Room cameras follow a rover by reflective balls, and this piece holds one ball above the lid. The ball is 19 mm across and weighs 3 g. It has a flat 9 mm from its centre, with an M4 thread 10.5 mm deep. Its centre should stand 20 to 40 mm above the lid's top face. The lid is 1.5 mm thick and has a 4.5 mm hole there, right over a 4 mm thick metal angle tapped M4. The same point must also clamp the lid down, as a lid screw would. People will fit and remove it with a spanner, in fine dust. Eight are needed a year.

The post replaces a lid screw, so it needs a male M4 thread at each end and a face that presses on the lid. I turn it from 7 mm hexagon bar in 303 stainless: the bar's own flats take the spanner, so nothing has to be milled, and the steel needs no coating.

The hexagon is 16 mm tall, which puts the ball's centre 25 mm above the lid. The lower stud is 6 mm long. Its first 1.5 mm is relieved to 3 mm diameter where it passes the lid, and the thread then fills the 4 mm angle. The upper stud is 9.5 mm long, 1 mm less than the ball's thread is deep, so the ball seats on its flat and not on the stud's end. The ends of the hexagon are chamfered.

CAD program (CadQuery, mm):

```python
"""Marker post."""

import cadquery as cq

POST_H, POST_TIP, POST_AF = 16, 25.5, 7

# A turned outline with its chamfers worked in.
MARKER_POST = [
    (0, -6),
    (2 - 0.5, -6), (2, -6 + 0.5),
    (2, -1.5 - 0.4), (2 - 0.4, -1.5),
    (1.5, -1.5),
    (1.5, 0),
    (4.2 - 0.8, 0), (4.2, 0.8),
    (4.2, POST_H - 0.8), (4.2 - 0.8, POST_H),
    (1.5, POST_H),
    (1.5, POST_H + 1.5),
    (2 - 0.4, POST_H + 1.5), (2, POST_H + 1.5 + 0.4),
    (2, POST_TIP - 0.5), (2 - 0.5, POST_TIP),
    (0, POST_TIP),
]

hexagon = (
    cq.Workplane("XY")
    .transformed(rotate=(0, 0, 30))
    .polygon(6, POST_AF, circumscribed=True)
    .extrude(POST_TIP, both=True)
)

post = (
    cq.Workplane("XZ")
    .polyline(MARKER_POST)
    .close()
    .revolve(360, (0, 0, 0), (0, 1, 0))
    .intersect(hexagon)
)

result = post
```
